Please design the wheel that a prosthetic thumb's worm climbs round. The wheel stands still in a bracket; the thumb, with motor and worm, swings round it by 30 degrees either way.

All from the wheel's axis: the hardened worm has one right-hand start, module 0.8, 9.2 mm pitch diameter and 20 degree flanks, and its axis is 15.4 mm away. The pivot's bush is 4 mm outside. A hardened 3 mm pin, 6.5 mm from the axis toward the middle of the worm's path, keeps the wheel from turning. The bracket's fork is 6.2 mm wide. Opposite the worm the fork's floor is 5.1 mm from the axis, and its corners on both sides are rounded by 2.1 mm.

The thumb's worst moment is 5.1 N m, held for minutes, in grease. Our gear cutter makes only plain cylindrical wheels. 150 a year.

The worm leaves a pitch radius of 15.4 - 4.6 = 10.8 mm, so the full circle would have 27 teeth. The teeth carry 5,140 / 10.8 = 476 N. A plain wheel would bear that at a point, so the rim is hollowed to the worm's curve and the flanks follow its thread.

Our gear cutter can't do this. The blank is turned with its hollow, and the gaps are milled one by one with a disc cutter. The 60 degree swing passes 4.5 teeth, and with the neighbours in mesh nine gaps are enough.

That allows a sector. A full wheel, 11.8 mm in radius, would hit the fork's floor at 5.1 mm; the hub there is only 3.6 mm.

At 6 mm wide it has 0.1 mm on each side between the fork's arms. But with sharp edges the hub would clear the rounded corners of the fork's floor by only about 0.01 mm, and a small error would jam the wheel. So the edges on both faces have a 0.6 mm bevel round the hub and along the straight sides; that gives 0.1 mm there too. The pin carries 5,140 / 6.5 = 790 N and presses with 790 / (3 x 6) = 44 MPa. Its hole keeps 1.8 mm of metal under the gap. Phosphor bronze runs well against the hardened worm.

CAD program (build123d, mm):

```python
"""Thumb wheel. Its axis is z; a tooth gap and the drive pin lie on +y."""

import math
from typing import NamedTuple
from build123d import *

class Drive(NamedTuple):
    """A single-start worm on its spindle, and its wheel. The values from seat on don't shape the wheel; floor and bridge are heights along the worm."""
    module: float  # along the worm
    teeth: int
    gaps: range  # those of the wheel's that the worm reaches
    worm_d: float  # at the pitch line
    wheel_width: float
    pin: tuple  # drive pin: diameter, length, distance from the wheel's axis
    seat: tuple  # of the worm on the spindle: diameter, flat
    journal_d: float
    thrust: tuple  # ball bearing: bore, diameter, height, ball
    floor: tuple  # of the worm's housing: top, bottom
    bridge: tuple  # of the worm's housing: bottom, top

    lead = property(lambda self: math.pi * self.module)
    pitch_r = property(lambda self: self.teeth * self.module / 2)
    wheel_r = property(lambda self: self.pitch_r + DEDENDUM * self.module)
    centres = property(lambda self: self.pitch_r + self.worm_d / 2)
    throat_r = property(lambda self: self.worm_d / 2 - self.module)
    crest_d = property(lambda self: self.worm_d + 2 * self.module)
    root_d = property(lambda self: self.worm_d - 2 * DEDENDUM * self.module)
    root_flat = property(lambda self: self.lead / 2 - 2 * DEDENDUM * self.module * FLANK + BACKLASH / 2)
    stub_d = property(lambda self: self.root_d - 0.2)
    worm_ends = property(lambda self: (self.floor[0] + self.thrust[2], self.bridge[0] - BUSH_FLANGE[1] - 0.1))
    journal_seat = property(lambda self: self.journal_d + 2 * BUSH_WALL)


DOWEL_D = 2
THUMB_DRIVE = Drive(module=0.8, teeth=27, gaps=range(-4, 5), worm_d=9.2, wheel_width=6, pin=(3, 12, 6.5), seat=(5, 2.1), journal_d=6, thrust=(6, 12, 4.5, 2), floor=(-12.1, -16.7), bridge=(4.5, 7.5))
FLANK, DEDENDUM, BACKLASH, GAP_FLOOR = math.tan(math.radians(20)), 1.25, 0.06, 0.36  # the dedendum and half the floor of a wheel's gap are in modules
WHEEL_EDGE = 0.2
WHEEL_HUB_R = 3.6
HUB_BEVEL = 0.6  # clears the rounded corners of the fork's floor
SLIP = 0.05
BUSH_WALL = 0.5
BUSH_FLANGE = (5.5, 0.5)
BUSH_D, LINK_EYE_D = (d + 2 * BUSH_WALL for d in (3, DOWEL_D))


def turned(point, angle):
    c, s = math.cos(math.radians(angle)), math.sin(math.radians(angle))
    return point[0] * c - point[1] * s, point[0] * s + point[1] * c


def belt(circles):
    """The face inside a belt laid anticlockwise round circles (u, v, r); a negative r lies outside it, and none is a corner."""
    circles = [(*c, 0)[:3] for c in circles]
    spot = lambda c, a: Vector(c[0] + c[2] * math.sin(a), c[1] - c[2] * math.cos(a))
    pairs = list(zip(circles, circles[1:] + circles[:1]))
    ways = [math.atan2(b[1] - a[1], b[0] - a[0]) + math.asin((a[2] - b[2]) / math.dist(a[:2], b[:2])) for a, b in pairs]
    edges = []
    for (a, b), here, then in zip(pairs, ways, ways[1:] + ways[:1]):
        edges.append(Edge.make_line(spot(a, here), spot(b, here)))
        if b[2]:
            sweep = (then - here) % math.tau if b[2] > 0 else -((here - then) % math.tau)
            edges.append(Edge.make_three_point_arc(spot(b, here), spot(b, here + sweep / 2), spot(b, then)))
    return Face(Wire(edges))


def throat(drive):
    """The rim of a wheel's blank, as (radius, z): it is hollowed to the worm's root."""
    half, r = drive.wheel_width / 2, drive.wheel_r
    lip = math.sqrt(drive.throat_r ** 2 - (drive.centres - r) ** 2)
    return [(r - WHEEL_EDGE, half), (r, half - WHEEL_EDGE), (r, lip), (drive.centres - drive.throat_r, 0), (r, -lip), (r, WHEEL_EDGE - half), (r - WHEEL_EDGE, -half)]


def tooth_gap(drive):
    """What the worm's thread sweeps out of a wheel, on +y. In each plane across the wheel's axis the thread is a rack that rolls on the pitch circle."""
    rise, pitch_r, middle = drive.lead / math.tau, drive.pitch_r, drive.worm_d / 2

    def flank(side, y, z):
        r = math.hypot(inward := drive.centres - y, z)
        along = rise * math.atan2(z, inward) + side * (drive.lead / 4 + BACKLASH / 4 + (middle - r) * FLANK)
        contact = (pitch_r - y) / (rise * z / r ** 2 + side * FLANK * inward / r)
        return (*turned((-contact, y), math.degrees((along - contact) / pitch_r)), z)

    sections = []
    for z in (k * (drive.wheel_width + 0.2) / 6 for k in range(-3, 4)):
        crest, root = (drive.centres - math.sqrt((middle + depth * drive.module) ** 2 - z * z) for depth in (1, DEDENDUM))
        left, right = ([flank(side, crest + (drive.wheel_r + 0.05 - crest) * k / 5, z) for k in range(6)] for side in (1, -1))
        floor = [(*turned((0, root), math.degrees(rise * math.asin(z / middle) / pitch_r + side * GAP_FLOOR * drive.module / root)), z) for side in (1, -1)]
        sections.append(Wire([Edge.make_spline([floor[0], *left]), Edge.make_line(left[-1], right[-1]), Edge.make_spline([*right[::-1], floor[1]]), Edge.make_line(floor[1], floor[0])]))
    return Solid.make_loft(sections)


def thumb_sector():
    """The outline of the thumb's wheel: it ends in a tooth on each side, and its hub leaves room for the fork's floor."""
    end = (THUMB_DRIVE.gaps[-1] + 0.9) * 360 / THUMB_DRIVE.teeth
    corners = [turned((0, THUMB_DRIVE.wheel_r + 0.3), angle) for angle in (-end, end)]
    return belt([(0, 0, WHEEL_HUB_R), corners[0], *((x, 2 * THUMB_DRIVE.wheel_r) for x, _ in corners), corners[1]])


drive = THUMB_DRIVE
outline = thumb_sector()

# the sector is bevelled on both faces, round the hub and along the straight sides
with BuildPart() as sector:
    extrude(outline, amount=drive.wheel_width / 2, both=True)
    chamfer([e for e in sector.edges() if (e @ 0.5).Y < WHEEL_HUB_R and abs((e @ 0.5).Z) > drive.wheel_width / 2 - 0.01], HUB_BEVEL)

# only the gaps that the worm reaches are cut, one by one with a disc cutter
rim, gap = throat(drive), tooth_gap(drive)
with BuildPart() as wheel:
    with BuildSketch(Plane.XZ):
        with BuildLine():
            Polyline(*rim[4:], (BUSH_D / 2, rim[-1][1]), (BUSH_D / 2, rim[0][1]), *rim[:3])
            ThreePointArc(*rim[2:5])
        make_face()
    revolve(axis=Axis.Z)
    add(sector.part, mode=Mode.INTERSECT)
    for k in drive.gaps:
        add(Rot(0, 0, k * 360 / drive.teeth) * gap, mode=Mode.SUBTRACT)
    with Locations((0, drive.pin[2])):
        Hole((drive.pin[0] + SLIP) / 2)

result = wheel.part
```
